- Connector panel that closes the rear of a mixer; plugs are pushed in and pulled out by hand.
- Datum: x from the centre line, positive to the left as seen from outside; y down from the control face.
- Phono jacks with 9.8 mm collars, x = −136 + 27.5i: ten at y = 18, the first six at y = 33, the first eight at y = 49. Each successive pair has a 2.9 mm screw midway.
- Four closer pairs at y = 33, 14 mm apart, starting at x = 29, 56.5, 84 and 111.5; screw midway, at y = 39.5.
- Six M9 phone jacks at y = 66, x = −122 + 36i.
- Cord bushing at (90, 62): 12.7 mm hole with flats 11.7 apart.
- Top edge enters a groove 1.6 mm wide, mouth at y = 5, floor at y = 1.
- Frame threads, M3: (±147.8, 30) and (±147.8, 60). The frame is zinc-plated and carries the mains earth.
- Bottom cover: inner face at y = 81.8, M3 screws at x = ±60, 8.2 mm inward from the panel's outer face. Frame lips fill that plane beyond x = ±143.
- Side walls at x = ±156.
- 3,000 a year.

Fifty-nine openings in one flat face suit a turret punch, so the panel is 1.2 mm DC01 steel, punched, folded once and painted.

It is 311 mm wide. The top edge stops at y = 1.5, which puts 3.5 mm into the groove and leaves 0.5 mm to its floor. The groove holds that edge without screws.

At the bottom a 13 mm flange turns inward to take the cover and stiffen the panel against plug forces. It is 282 mm wide, 2 mm clear of the frame lip at each end. Two drawn collars give its M3 screws 2.4 mm of thread. Beyond the flange, flat ears close the corners, parted from the bend by 1.5 mm reliefs.

Jack holes are 10 mm, so the collars locate with 0.1 mm of play all round. The four frame holes are 4 mm for M3 screws, to take up scatter in the folded parts.

The mains cord passes through the panel, so it needs a sure path to earth. Painted all over it would have none: paint would part it from the frame, and the screws stand free in their holes with their heads on paint. So the inner face is masked from paint at both sides, from x = ±142 out to the edge and from y = 20 to 70, and the screws clamp bare steel to the earthed frame. This bares the whole seat of the frame's tabs, which reach in to x = ±143 and run from y = 22 to 68. A bare ring round each hole would not do, as the paint beyond it could hold the tab off the steel.

The part in OpenSCAD (millimetres):

```openscad
/*
Rear panel. Its top edge slides into a groove, its flange takes the bottom cover.

x and y are the brief's; z points out of the mixer, and the panel's outer face lies at z = 351.7.
*/

$fn = 96;
EPS = 0.01;

INNER = 156;  // half the width between the sides
GAP = 0.5;  // between cut edges
PANEL_HALF = INNER - GAP;
SHEET = 1.2;  // all steel panels
BEND_R = 1.2;
M3_CLEAR = 3.4;
M3_WIDE = 4;  // holes that take up the scatter of folded parts
COLLAR_H = 1.2;
FRAME_Y = 81.8;  // outside of the lips
FRAME_Z = [5.2, 350.5];  // outside of the end tabs
LIP = 13;
LIP_X = INNER - 8.2;
TAB_SCREWS = [for (s = [-1, 1], y = [30, 60]) [s * LIP_X, y]];  // earth the panel: inner face free of paint beyond x = ±142, from y = 20 to 70
REAR_TOP = FRAME_Z[1] + SHEET;
REAR_Y = 1.5;
REAR_FLANGE_HALF = INNER - LIP - 2;
REAR_SHOULDER = FRAME_Y - 3;
BEND_RELIEF = 1.5;  // beside the rear panel's flange
FLANGE_SCREWS = [for (x = [-60, 60]) [x, REAR_TOP - 8.2]];  // x, z
CHANNEL_PITCH = 36;
COLUMNS = [for (i = [0:5]) -126 + CHANNEL_PITCH * i];
JACK_PITCH = 27.5;
LINK_SPAN = 14;
JACK_X = [for (i = [0:9]) -136 + JACK_PITCH * i];
LINE_ROW = 18;  // six line inputs and four outputs
LINK_ROW = 33;  // six cue outputs, then send and return of each bus
AUX_ROW = 49;  // four bus inputs and four auxiliary outputs
LINK_EAR = 6.5;  // the screw of a closer pair stands below it
STRIPS = [
    for (row = [[LINE_ROW, 10], [LINK_ROW, 6], [AUX_ROW, 8]], i = [0:2:row[1] - 1])
        [JACK_X[i] + JACK_PITCH / 2, row[0]]
];  // two jacks each
LINKS = [for (i = [6:9]) [JACK_X[i] + LINK_SPAN / 2, LINK_ROW]];
JACK_PAIRS = concat(
    [for (at = STRIPS) [at[0], at[1], JACK_PITCH]],
    [for (at = LINKS) [at[0], at[1], LINK_SPAN]]
);
JACKS = [for (pair = JACK_PAIRS, s = [-1, 1]) [pair[0] + s * pair[2] / 2, pair[1]]];
JACK_SCREWS = concat(STRIPS, [for (at = LINKS) [at[0], at[1] + LINK_EAR]]);
PHONO_HOLE = 10;
MIC_JACKS = [for (x = COLUMNS) [x + 4, 66]];
PHONE_HOLE = 9.3;
CORD = [90, 62];
CORD_HOLE = 12.7;  // double-D hole of a strain-relief bushing
CORD_FLATS = 11.7;

REAR_HOLES = [
    [JACKS, PHONO_HOLE],
    [MIC_JACKS, PHONE_HOLE],
    [JACK_SCREWS, M3_CLEAR],
    [TAB_SCREWS, M3_WIDE]
];

bend = BEND_R + SHEET;

// quarter arc about the bend's centre, in y and z below the outer face
function bend_arc(r, angles) =
    [for (a = angles) [FRAME_Y - bend + r * cos(a), -bend + r * sin(a)]];

// bent sheet with the flange
module flange() {
    rotate([90, 0, 90])
        linear_extrude(2 * REAR_FLANGE_HALF, center = true)
            polygon(concat(
                [[FRAME_Y, -LIP]],
                bend_arc(bend, [0:3.75:90]),
                [[REAR_SHOULDER - EPS, 0], [REAR_SHOULDER - EPS, -SHEET]],
                bend_arc(BEND_R, [90:-3.75:0]),
                [[FRAME_Y - SHEET, -LIP]]
            ));
}

module outline() {
    difference() {
        translate([-PANEL_HALF, REAR_Y])
            square([2 * PANEL_HALF, FRAME_Y - REAR_Y]);

        // leaves the ears that close the corners
        notch_half = REAR_FLANGE_HALF + BEND_RELIEF;
        translate([-notch_half, REAR_SHOULDER])
            square([2 * notch_half, FRAME_Y - REAR_SHOULDER + 1]);
    }
}

module cord_hole() {
    intersection() {
        circle(d = CORD_HOLE);
        square([2 * CORD_HOLE, CORD_FLATS], center = true);
    }
}

module panel() {
    translate([0, 0, -SHEET])
        linear_extrude(SHEET)
            difference() {
                outline();
                for (holes = REAR_HOLES, at = holes[0])
                    translate(at) circle(d = holes[1]);
                translate(CORD) cord_hole();
            }
}

difference() {
    union() {
        translate([0, 0, REAR_TOP]) {
            flange();
            panel();
        }

        // drawn M3 collars, standing on the inside of the flange
        for (at = FLANGE_SCREWS)
            translate([at[0], FRAME_Y - SHEET - COLLAR_H, at[1]])
                rotate([-90, 0, 0])
                    cylinder(h = COLLAR_H + EPS, d = 3 + SHEET);
    }

    for (at = FLANGE_SCREWS)
        translate([at[0], FRAME_Y - SHEET - COLLAR_H - EPS, at[1]])
            rotate([-90, 0, 0])
                cylinder(h = COLLAR_H + SHEET + 2 * EPS, r = 1.5);
}
```
